A delivery robot's laser scanner has to sit lower than the deck that its electronics stand on, so that it looks out through a slot in the front cover. Taking the deck's top as zero height and the robot's middle as zero length, the deck ends 162 mm forward and has two M4 threads 148 mm forward, 20 mm each side of the centreline. The scanner's base belongs 29 mm below the deck's top, with its centre 202 mm forward; it is 50 mm square, weighs 130 g and has two M4 threads in its base, also 20 mm each side. The deck is 3 mm aluminium sheet. Nothing may reach further than 240 mm from the robot's middle, where the moving front cover begins. The scanner must stay level as the robot crosses lift sills.

With only 1.3 N of scanner to carry, stiffness and a level seat matter more than strength. One Z-shaped piece does it: a foot on the deck, a web down in front of it and a seat for the scanner. I laser-cut it from 3.04 mm 5052, the same sheet as the deck, so it needs no stock of its own; then it is bent and powder-coated.

The web hangs 6.5 mm in front of the deck's edge. That leaves room for the 4 mm inside radius, so the foot lies flat and doesn't ride up on the bend. The seat's top comes 29 mm below the deck's top, as asked.

At 54 mm wide, it supports the scanner's whole base. The seat ends 229 mm forward, and its corners lie 231 mm from the middle. All four holes are 4.5 mm, for M4 screws with a little room to square up the scanner.

CAD program (CadQuery, mm):

```python
"""Scanner bracket."""

import cadquery as cq

DECK_T = 3.04  # deck and scanner bracket
CLEAR = {3: 3.4, 4: 4.5, 5: 5.5, 6: 6.6, 8: 9}  # clearance holes, ISO 273 medium
DECK_Z = 246
DECK_TOP = DECK_Z + DECK_T
SCANNER_X, SCANNER_Z, SCANNER, SCANNER_HOLES = -202, 220, 50, 40
SCANNER_WEB, SCANNER_FIX, SCANNER_BRACKET_W = -170, (-148, 20), 54
SIDES = (-1, 1)
SCANNER_FEET = [(SCANNER_FIX[0], j * SCANNER_FIX[1]) for j in SIDES]
SCANNER_SCREWS = [(SCANNER_X, j * SCANNER_HOLES / 2) for j in SIDES]


t, low = DECK_T, SCANNER_Z - DECK_TOP
r_in, r_out = 4, 4 + t  # bend radii
foot_end, scanner_end = SCANNER_FIX[0] + 10, SCANNER_X - SCANNER / 2 - 2
web_left, web_right = SCANNER_WEB - t / 2, SCANNER_WEB + t / 2

bracket = (
    cq.Workplane("XZ")
    .moveTo(foot_end, 0)
    .lineTo(web_right + r_in, 0)
    .tangentArcPoint((-r_in, -r_in))
    .lineTo(web_right, low - t + r_out)
    .tangentArcPoint((-r_out, -r_out))
    .lineTo(scanner_end, low - t)
    .lineTo(scanner_end, low)
    .lineTo(web_left - r_in, low)
    .tangentArcPoint((r_in, r_in))
    .lineTo(web_left, t - r_out)
    .tangentArcPoint((r_out, r_out))
    .lineTo(foot_end, t)
    .close()
    .extrude(SCANNER_BRACKET_W / 2, both=True)
)

# Upright holes
bores = (
    cq.Workplane("XY")
    .pushPoints(SCANNER_FEET + SCANNER_SCREWS)
    .circle(CLEAR[4] / 2)
    .extrude(100, both=True)
)

result = bracket.cut(bores)
```
